Two of these, 16,000 a year, meet on the plane of the nozzles' axes and frame a twelve-channel pipette's head. In heights above the nozzle ends, they hold twelve cylinders at 9 mm pitch, 5.3 to 5.7 mm across up to 31 mm, with 6.6 mm coned flanges topped at 36 mm, 3.8 mm necks and 1.6 mm pistons above; a central 2 mm pin from 25 to 38 mm; two 7.5 mm springs standing at 82 mm, 36 mm off centre; and an 11.5 mm stem with a groove 9.8 mm across flats from 85 to 88.5 mm, while a bar 106 × 10 mm sweeps, screw heads included, from 46.6 to 80.5 mm. In ethanol vapour, tips push up with 9 N each; a case, inside 113.4 × 10.4 at 25.5 mm, 116.8 × 13.8 at 34 mm and 118.2 × 15.2 at 100 mm, with a round bulge about the stem that is at least 24 mm across inside from 82 mm up, slides 10 mm between stops at 25.5 and 88.5 mm, above which a 23.8 mm bore is free to 95.7 mm.

One moulding serves as both halves, which saves a mould. Turned half round, the 2.4 mm screw holes on one side meet the 1.9 mm pilots on the other.

A cylinder that followed its piston would falsify the dose. Two ribs therefore nip each shank, 0.08 mm undersize, and a cone wedges the flange up against a 2 mm shelf. The shelf also nips the necks and, with the ribs, the central pin.

Tip loading goes from the shelf through the walls to a hexagonal rib in the stem's groove, which bears with 12 × 9 / (104 − 86) = 6 MPa. Aluminium at the same walls would weigh about 1.8 times as much as PBT-GF30.

The main bay is 5.25 mm deep, 0.25 mm more than half the bar, and leaves a back wall of 1.5 to 2.1 mm inside the case. The lower screw bosses, 6.6 mm across, stand between pistons with (9 − 1.6 − 6.6) / 2 = 0.4 mm on each side. Pockets at the top hold the springs.

The part in build123d (millimetres):

```python
"""Housing half. The rear half, open towards -Y; the front one is the same piece turned round. Screws enter on its +X side."""

from math import radians, tan
from build123d import *

CHANNELS, PITCH = 12, 9
DRAFT = 0.6
SLOPE = tan(radians(DRAFT))
NIP = 0.08
SCREW_HEAD = 4.6
PILOT = 1.9
SCREW_HOLE = 2.4
EJECT = 10
NOZZLE_L = 10.3
SHANK_D = 5.3
SHANK_TOP_D = 5.7
FLANGE_D = 6.6
FLANGE_Z = 31
FLANGE_CONE = 0.45
CYLINDER_L = 35
RETAINER_T = 1
RETAINER_NECK_D = 3.8
SEAM_Z, CASE_W, CASE_T, CASE_R, CASE_WALL = 100, 121.2, 18.2, 3, 1.5
CREASE = 66
CASE_H = 81.3
CASE_TAPER = 3.1
CAP_H = 3.7
CAP_WALL = 1.7
CAP_LIP = 1.5
HOUSING_Z0, HOUSING_Z1, HOUSING_PLAY, HOUSING_ROOM, RIB = 25.5, SEAM_Z - CAP_LIP - EJECT, 0.15, 5.25, 1.5
CEILING_Z, SHELF_Z = CYLINDER_L + RETAINER_T, 38
NECK_D, NECK_Z0, NECK_Z1 = 15.5, 82, 95
BOSS_D, BOSSES = 6.6, ((5 * PITCH, 40.5), (PITCH, 40.5), (14, 85))
POCKET_X, POCKET_Z = 4 * PITCH, 82
TAIL_D = 2
TAIL_L = 13
STEM_D = 11.5
STEM_AF = 9.8
STEM_GROOVE = (3, 6.5)
STRIPPER_SPRING = (0.5, 7.5, 8, 28, SEAM_Z + CAP_H - CAP_WALL - POCKET_Z)
UP = (Align.CENTER, Align.CENTER, Align.MIN)
DOWN = (Align.CENTER, Align.CENTER, Align.MAX)
CUT = Mode.SUBTRACT
CHANNEL_X = [(i - (CHANNELS - 1) / 2) * PITCH for i in range(CHANNELS)]


def spun(*points, mode=Mode.ADD):
    """Revolves an outline of (radius, z) about Z."""
    with BuildSketch(Plane.XZ) as outline:
        with BuildLine():
            Polyline(*points, close=True)
        make_face()
    return revolve(outline.sketch, Axis.Z, mode=mode)


def case_rows(inset, floor):
    """Height from the seam, half width and half thickness of the case, inset from its outside."""
    lean, taper = SLOPE * CREASE, CASE_TAPER * (floor - CREASE) / (CASE_H - CREASE)
    return [(z, CASE_W / 2 - inset - less, CASE_T / 2 - inset - less) for z, less in ((0, 0), (-CREASE, lean), (-floor, lean + taper))]


def case_loft(inset, floor, mode=Mode.ADD, seam=0):
    sections = []
    for z, x, y in case_rows(inset, floor):
        with BuildSketch(Plane.XY.offset(seam + z)) as section:
            RectangleRounded(2 * x, 2 * y, CASE_R - inset)
        sections.append(section.sketch)
    return loft(sections, ruled=True, mode=mode)


def housing_outline(inset, z0, z1):
    """The inside of the case from the front, between two heights."""
    (_, top, _), (_, crease, _), (_, low, _) = case_rows(CASE_WALL + HOUSING_PLAY + inset, SEAM_Z - HOUSING_Z0)
    side = [(low, HOUSING_Z0), (crease, SEAM_Z - CREASE), (top, SEAM_Z)]
    with BuildSketch(Plane.XZ) as outline:
        Polygon(*side, *[(-x, z) for x, z in side[::-1]], align=None)
        with Locations((0, z0)):
            Rectangle(CASE_W, z1 - z0, align=(Align.CENTER, Align.MIN), mode=Mode.INTERSECT)
    return outline.sketch


def housing_blank():
    with BuildPart() as p:
        extrude(housing_outline(0.05, HOUSING_Z0, HOUSING_Z1), -CASE_T / 2, taper=DRAFT)
        case_loft(CASE_WALL + HOUSING_PLAY, CASE_H, Mode.INTERSECT, SEAM_Z)
        with Locations((0, 0, NECK_Z0)):
            Cylinder(NECK_D / 2, NECK_Z1 - NECK_Z0, align=UP)
        split(bisect_by=Plane.XZ, keep=Keep.BOTTOM)
    return p.part


def cylinder_seat():
    """The halves nip the shank in two ribs and the retainer's neck in the shelf; the cone wedges the flange up against the shelf."""
    shank, top, flange, neck = ((d - NIP) / 2 for d in (SHANK_D, SHANK_TOP_D, FLANGE_D, RETAINER_NECK_D))
    with BuildPart() as p:
        spun((0, NOZZLE_L), (shank, NOZZLE_L), (top, FLANGE_Z), (flange, FLANGE_Z + FLANGE_CONE), (neck, FLANGE_Z + FLANGE_CONE), (neck, SHELF_Z + 0.1), (0, SHELF_Z + 0.1))
    return p.part


face, top = Plane.XZ, HOUSING_Z1 - RIB
bays = ((HOUSING_Z0 + RIB, FLANGE_Z - RIB, HOUSING_ROOM - 1.7), (FLANGE_Z + 0.3, CEILING_Z, HOUSING_ROOM - 0.9), (SHELF_Z, top, HOUSING_ROOM))
with BuildPart() as p:
    add(housing_blank())
    for z0, z1, depth in bays:
        extrude(housing_outline(RIB + 0.2, z0, z1), -depth, taper=DRAFT, mode=CUT)
    pocket = STRIPPER_SPRING[1] + 0.8
    with BuildSketch(face.offset(-HOUSING_ROOM)):  # ribs: spring pockets, the stem's socket, screw bosses
        with Locations((POCKET_X, POCKET_Z - 1.3), (-POCKET_X, POCKET_Z - 1.3)):
            Rectangle(pocket + 2 * RIB, top - POCKET_Z + 2, align=(Align.CENTER, Align.MIN))
        with Locations((0, NECK_Z0 + 0.1)):
            Rectangle(NECK_D + 0.5, top - NECK_Z0 + 0.6, align=(Align.CENTER, Align.MIN))
        for x, z in BOSSES:
            with Locations((x, z), (-x, z)):
                Circle(BOSS_D / 2)
                if z < SHELF_Z + BOSS_D:
                    Rectangle(PITCH - RETAINER_NECK_D - 0.2, z - SHELF_Z + 0.5, align=(Align.CENTER, Align.MAX))
    extrude(amount=HOUSING_ROOM, taper=DRAFT)
    with Locations((POCKET_X, 0, POCKET_Z), (-POCKET_X, 0, POCKET_Z)):
        Cylinder(pocket / 2, HOUSING_Z1, align=UP, mode=CUT)
    for z0, z1 in ((NECK_Z0, NECK_Z0 + STEM_GROOVE[0]), (NECK_Z0 + STEM_GROOVE[1] - 0.02, NECK_Z1)):
        with Locations((0, 0, z0)):
            Cylinder((STEM_D - NIP) / 2, z1 - z0, align=UP, mode=CUT)
    with BuildSketch(Plane.XY.offset(NECK_Z0)):
        RegularPolygon(STEM_AF / 2 + 0.08, 6, major_radius=False)
    extrude(amount=NECK_Z1 - NECK_Z0, mode=CUT)
    with Locations(*[(x, 0) for x in CHANNEL_X]):
        add(cylinder_seat(), mode=CUT)
    with Locations((0, 0, SHELF_Z + 1)):  # three ribs nip the guide shaft's tail
        Cylinder((TAIL_D - NIP) / 2, TAIL_L + 1, align=DOWN, mode=CUT)
    for x, z in BOSSES:
        with BuildSketch(face):
            with Locations((x, z)):
                Circle(SCREW_HOLE / 2)
            with Locations((-x, z)):
                Circle(PILOT / 2)
        extrude(amount=-CASE_T, mode=CUT)
        with BuildSketch(face.offset(-3.5)):
            with Locations((x, z)):
                Circle(SCREW_HEAD / 2)
        extrude(amount=-CASE_T / 2, taper=-DRAFT, mode=CUT)

result = p.part
```
